A moulded cable box is screwed to the flat side of a motor and must keep out jets of water to IP55. Design the seal under it, 20,000 a year. From the midpoint between the box's two screws, which are 17 mm apart, the box's rim is 28 mm wide and reaches from 9.5 mm below to 13.5 mm above, with 3 mm corners and a 1.8 mm wall. Each screw runs in a post 6.6 mm across at its shoulder, whose 4.8 mm nose touches the motor and holds rim and post shoulders 1.6 mm off it. The screws' threads go through the motor's wall and are closed with sealing thread lock. Inside must stay free a cable bush, 10 x 3.5 mm, centred 4.65 mm below the midpoint, and an earth screw with a 6 mm washer, 7.5 mm to the right and 7.2 mm above.

Water can enter the box under the rim and also down the screws, so one flat piece has to seal both places. It can't seal the threads in the motor's wall; the thread lock does that. NBR sheet 2 mm thick is pressed to 1.6 mm, a squeeze of 20%. The posts' noses set that, so it doesn't depend on how hard the screws are driven. A steel-rule die cuts the shape in one stroke and costs little.

The outside follows the box. The band is 3 mm wide under a 1.8 mm wall, so the wall still finds rubber if the gasket lies a little askew.

An ear grows inward from each side round a post. It reaches 3.9 mm from the screw's centre and so covers the post's 6.6 mm shoulder; its 4.8 mm hole fits the nose and locates the gasket during assembly. The ears end 0.3 mm short of the earth washer, and the lower band, before it is pressed, leaves about 0.1 mm to the bush. The squeeze moves up to 0.2 mm of rubber inward (1.8 x 0.4 mm2, half of it to each side, over 2 mm of height), so the two will touch. That does no harm: the bush is rubber too, and the wall presses 1.3 mm away from it.

The model, in CadQuery:

```python
"""Outlet gasket."""

import cadquery as cq

CLAMP_SCREWS = 17
BOX_L = 28
BOX_W = 23
BOX_OFFSET = 2
BOX_R = 3
POST_NOSE_D = 4.8
GASKET_EAR = 3.9
GASKET_T = 2
GASKET_W = 3
CLAMP_HOLES = [(side * CLAMP_SCREWS / 2, 0) for side in (1, -1)]


def gasket_window():
    """The gasket's opening, which leaves an ear round each screw."""
    side, tip = BOX_L / 2 - GASKET_W, CLAMP_SCREWS / 2 - GASKET_EAR
    top, bottom = BOX_OFFSET + BOX_W / 2 - GASKET_W, BOX_OFFSET - BOX_W / 2 + GASKET_W
    half = [
        (side, bottom),
        (side, -GASKET_EAR),
        (tip, -GASKET_EAR),
        (tip, GASKET_EAR),
        (side, GASKET_EAR),
        (side, top),
    ]
    return (
        cq.Workplane("XY")
        .polyline([*half, *[(-x, y) for x, y in reversed(half)]])
        .close()
        .extrude(GASKET_T)
        .edges("|Z")
        .filter(lambda e: abs(e.Center().x) > side - 0.1)
        .fillet(1)
        .edges("|Z")
        .filter(lambda e: abs(e.Center().x) < tip + 0.1)
        .fillet(3.5)
    )


gasket = (
    cq.Workplane("XY")
    .center(0, BOX_OFFSET)
    .rect(BOX_L, BOX_W)
    .extrude(GASKET_T)
    .edges("|Z")
    .fillet(BOX_R)
)
clamp_holes = (
    cq.Workplane("XY")
    .pushPoints(CLAMP_HOLES)
    .circle(POST_NOSE_D / 2)
    .extrude(GASKET_T)
)

result = gasket.cut(clamp_holes).cut(gasket_window())
```
